Needed: 100 a year of the part that holds the upper idler of a lift belt and lets the belt be tensioned.

Datum: the idler's axis, where it meets the back plate's face; sizes in mm.
- Back plate: two vertical slots for M4 screws, 16 apart, centred on the axis. They allow 2 of travel up and down. The screws come from behind and reach 8.5 past the face.
- Idler: its inner race is 16 long and is clamped by an M5 screw. The belt's middle plane is 50.5 from the plate.
- Top deck: its underside is 17 above the axis. An M4 tensioning screw comes down through it, 21.25 from the plate.
- Load: up to 268 N downward on the idler, when the brake holds through one run of the belt.

With the belt's plane at 50.5 mm and half the race taking 8 mm, the idler's seat must stand 42.5 mm from the plate. A solid milled block of 6061-T6 does this with no thin sections. It is 22 mm wide and 26 mm high.

The 268 N acts 50.5 mm out, a moment of 13.5 N m. At the plate the block sees about 5.5 MPa. If the upper M4 screw alone resists the tilt, it pulls 644 N at 21 mm from the lower edge, which an M4 carries.

The block's top is 4 mm below the deck, so 2 mm is still free when it is drawn fully up. The tensioning thread is made deep enough for that extra travel. All the threads are blind, and they end short of each other inside the block.

The model, in build123d:

```python
"""Idler bracket."""

import math
from typing import NamedTuple
from build123d import *

UP = Vector(0, 0, 1)
DOWN = Vector(0, 0, -1)
RIGHT = Vector(1, 0, 0)
BACK, FRONT, ZERO = Vector(0, 1, 0), Vector(0, -1, 0), Vector(0, 0, 0)
BOTH, CUT = (-1, 1), Mode.SUBTRACT
PITCH = {2: 0.4, 3: 0.5, 4: 0.7, 5: 0.8, 8: 1.25}
CAP_SUNK = {3: 3, 4: 4.5}
CAP = "ISO4762"
FLAT = "ISO10642"
WASHER = (5.3, 10, 1)  # ISO 7089 for M5
COVER_H = 285
COVER_Z = 150
COVER_D = 220
SHEET = 1.5
DIMPLE_H = 2
PLATE_T = 12
DECK_Z = 153
DECK_T = 8
TOP_T = 6
DECK_SPAN = 144
DECK_PAIR = 24
PLATE_Y = -COVER_D / 2 + SHEET + DIMPLE_H
PLATE_BACK = PLATE_Y + PLATE_T
TOP_Z = COVER_Z + COVER_H - TOP_T
DRIVE_X = 78
IDLER_Z = 412
BELT_Y = -44
XL_PULLEY_W = 14
IDLER_BRACKET_W, IDLER_BRACKET_H, IDLER_SPAN, TENSION = 22, 26, 16, 2
IDLER_FACE, IDLER_TOP = BELT_Y - XL_PULLEY_W / 2 - 1, IDLER_Z + IDLER_BRACKET_H / 2
IDLER_BRACKET_AT = Vector(DRIVE_X, PLATE_BACK, IDLER_Z)


def pair(centre, way, span):
    return [Vector(centre) + way * side * span / 2 for side in BOTH]


def square(centre, way, span, other, other_span):
    return [p for c in pair(centre, way, span) for p in pair(c, other, other_span)]


def recessed(thick, sunk):
    """Grip and counterbore of a screw whose head is sunk in a piece."""
    return thick - sunk, sunk


class Screws(NamedTuple):
    """Like screws. mouths: where they enter the tapped piece; way: toward the heads (None: away from the
    line x = y = 0); grip: from the mouth to the head's seat; sunk: depth of the counterbore."""
    kind: str
    m: int
    length: int
    mouths: list
    way: Vector
    grip: float
    sunk: float = 0

    def axes(self, origin=ZERO):
        return [(Vector(p) - origin, Vector(*tuple(p)[:2]).normalized() if self.way is None else self.way) for p in self.mouths]

    def only(self, *which):
        return self._replace(mouths=[self.mouths[k] for k in which])


DECK_SCREWS = Screws(CAP, 4, 16, square((0, PLATE_BACK, DECK_Z + DECK_T / 2), RIGHT, DECK_SPAN, RIGHT, DECK_PAIR), FRONT, *recessed(PLATE_T, CAP_SUNK[4]))
IDLER_BRACKET_SCREWS = DECK_SCREWS._replace(mouths=pair(IDLER_BRACKET_AT, UP, IDLER_SPAN))
TENSION_SCREW = Screws(FLAT, 4, 20, [(DRIVE_X, (PLATE_BACK + IDLER_FACE) / 2, IDLER_TOP)], UP, TOP_Z + TOP_T - IDLER_TOP)
IDLER_SCREW = Screws(CAP, 5, 25, [(DRIVE_X, IDLER_FACE, IDLER_Z)], BACK, XL_PULLEY_W + 2 + WASHER[2])


def on(point, way, x=None):
    """A place whose z points along way."""
    return Location(Plane(origin=point, x_dir=x, z_dir=way))


def about(width, middle=0):
    return middle - width / 2, middle + width / 2


def block(xs, ys, zs, mode=Mode.ADD):
    with Locations((sum(xs) / 2, sum(ys) / 2, sum(zs) / 2)):
        Box(abs(xs[1] - xs[0]), abs(ys[1] - ys[0]), abs(zs[1] - zs[0]), mode=mode)


def rod(d, length, start=ZERO, way=UP, mode=Mode.ADD):
    with Locations(on(start, way)):
        Cylinder(d / 2, length, align=(Align.CENTER, Align.CENTER, Align.MIN), mode=mode)


def bore(d, depth, start=ZERO, way=UP):
    rod(d, depth, start, way, CUT)


def cone(d0, d1, length, start, way, mode=Mode.ADD):
    with Locations(on(start, way)):
        Cone(d0 / 2, d1 / 2, length, align=(Align.CENTER, Align.CENTER, Align.MIN), mode=mode)


def drill(d, depth, start, way):
    """A blind hole that ends in the drill's point."""
    bore(d, depth, start, way)
    cone(d, 0, 0.3 * d, Vector(start) + way * depth, way, CUT)


def thread(m, reach, start, way):
    """A blind tapped hole for a screw that goes in by reach."""
    depth = math.ceil(2 * (reach + 1.5 * PITCH[m])) / 2
    bore(m, depth, start, way)
    drill(m - PITCH[m], depth + 2 * PITCH[m], start, way)


def tapped(screws, origin, through=None):
    with Locations(*[on(mouth, way) for mouth, way in screws.axes(origin)]):
        if through:
            bore(screws.m, through, ZERO, DOWN)
        else:
            thread(screws.m, screws.length - screws.grip, ZERO, DOWN)


with BuildPart() as part:
    block(about(IDLER_BRACKET_W), (0, IDLER_FACE - PLATE_BACK), about(IDLER_BRACKET_H))
    tapped(IDLER_BRACKET_SCREWS, IDLER_BRACKET_AT)
    tapped(IDLER_SCREW, IDLER_BRACKET_AT)
    tapped(TENSION_SCREW._replace(grip=TENSION_SCREW.grip - TENSION), IDLER_BRACKET_AT)  # draws the bracket up in its slots

result = part.part
```
